Each of three outdoor post insulators, 229 mm high, needs an end fitting at foot and head, the same part at both: 9,000 a year. It joins a 30 mm glass-fibre rod, whose end lies 20 mm from the fitting's outer face, to a 6 mm steel beam or an 8 mm copper pad by two M8 × 20 bolts, 13.5 mm to each side of the axis on a line square to the overhead line. The line pulls 500 N at 233 mm above the foot; silicone is afterwards injected round rod and fitting to a diameter of 44 mm, and no water may reach the rod through the bolt holes.

The fitting has to grip a glass-fibre rod that can't be threaded or welded, so its sleeve is crimped on. That calls for a ductile metal: mild steel, turned from 40 mm bar and zinc-plated.

- **Diameter of 40 mm:** both bolts stand on the middle line, so the foot tips about its rim, 19.5 mm away. 500 N × 233 mm / 19.5 mm = 6 kN, or 3 kN a bolt. A smaller foot would raise that. It also leaves 2 mm for the silicone.
- **Sleeve:** 5 mm of wall round the rod and 22 mm of depth, with a small chamfer at the mouth to lead the rod in. The crimp's hold is to be tested.
- **Solid end of 20 mm:** the M8 holes are 16 mm deep, and about 12 mm of bolt engages. The remaining 4 mm of steel keeps them blind, so water in a thread can't reach the rod.

CAD program (OpenSCAD, mm):

```openscad
// Post fitting.

$fn = 96;

POST_BOLT = 13.5;
FITTING_H = 42;
eps = 0.01;

difference() {
    rotate_extrude()
        polygon([
            [0, 0], [19.5, 0], [20, 0.5], [20, FITTING_H],
            [15.5, FITTING_H], [15, FITTING_H - 1], [15, 20], [0, 20]
        ]);

    for (y = [POST_BOLT, -POST_BOLT])
        translate([0, y, -eps])
            cylinder(r = 4, h = 16 + eps);  // tapped M8
}
```
